Background: the shaft of a wheel motor has a narrow neck between its inner bearing journal and its spline. A two-piece retainer in that neck keeps the shaft from being drawn out of its bearings. This is one of the two equal pieces; 6,000 are needed a year.

- Neck: 74 mm diameter, 16.5 mm long. One end is the 90 mm journal, the other the ends of the spline teeth, 88 mm over their tips and 79 at their roots.
- A preload shim, bore 90.3 and outside 114 mm, lies over the journal's end. From its face to the teeth there is 11.5 mm.
- The pieces go in from the side, with the shim pressed down.
- Afterwards a block slides over them along the shaft. Its recess is 100.3 mm across and 12.5 mm deep.
- Axial force about 22 kN for the pair, from the wheel load and case pressure, plus preload.

Both pieces must be equally thick, or one would carry the whole load. So I turn one ring from 42CrMo4 tube, slit it into a pair, then harden and grind the two together to 11.5 mm.

The slit takes 4 mm. Each piece is then less than half a circle, and slides sideways over the neck. The bore is 74.3 mm and the outside 100 mm, which leaves 0.15 mm a side at the neck and in the block's recess. The recess keeps the pieces from moving out, so they need no screws.

The shim pushes at about 48 mm radius and the spline's end pushes back at about 41. That lever tries to tip the section, and the full 11.5 mm of thickness resists it. On roughly 900 mm² of shoulder at the spline's end, 22 kN makes only 24 MPa.

Chamfers of 1 mm on the spline side clear the neck's corner radius and lead the block on.

The model, in build123d:

```python
"""Half ring. Its chamfers lead it under the shaft's shoulder and into the block's recess."""

from build123d import *

EDGE = 1
INNER_BEARING = (90, 175, 48, 45, 33, 29)  # tapered roller bearing T7FC090: bore, outside, overall width, cone width, cup width, contact angle
SHAFT_NECK_R = 37
SPLIT_R = 50
SPLIT_T = 11.5
SPLIT_GAP = 4
SPLIT_PLAY = 0.15
SHIM_BORE_R, SPLIT_BORE_R, KEEPER_R = (r + SPLIT_PLAY for r in (INNER_BEARING[0] / 2, SHAFT_NECK_R, SPLIT_R))


def rounded(corners):
    """A polygon of (x, y) or (x, y, blend radius)."""
    with BuildSketch() as section:
        Polygon(*[p[:2] for p in corners], align=None)
        for x, y, blend in (p for p in corners if len(p) == 3):
            fillet(section.vertices().sort_by_distance((x, y, 0))[0], blend)
    return section.sketch


def turned(points):
    """A half section of (r, z) or (r, z, blend radius), revolved about Z."""
    with BuildPart() as body:
        with BuildSketch(Plane.XZ):
            add(rounded(points))
        revolve(axis=Axis.Z)
    return body.part


def band(inner, outer, low, high):
    return [(inner, low), (outer, low), (outer, high), (inner, high)]


with BuildPart() as half:
    add(turned(band(SPLIT_BORE_R, SPLIT_R, 0, SPLIT_T)))
    chamfer(half.edges().filter_by(GeomType.CIRCLE).group_by(Axis.Z)[-1], EDGE)
    split(bisect_by=Plane.YZ.offset(SPLIT_GAP / 2))

result = half.part
```
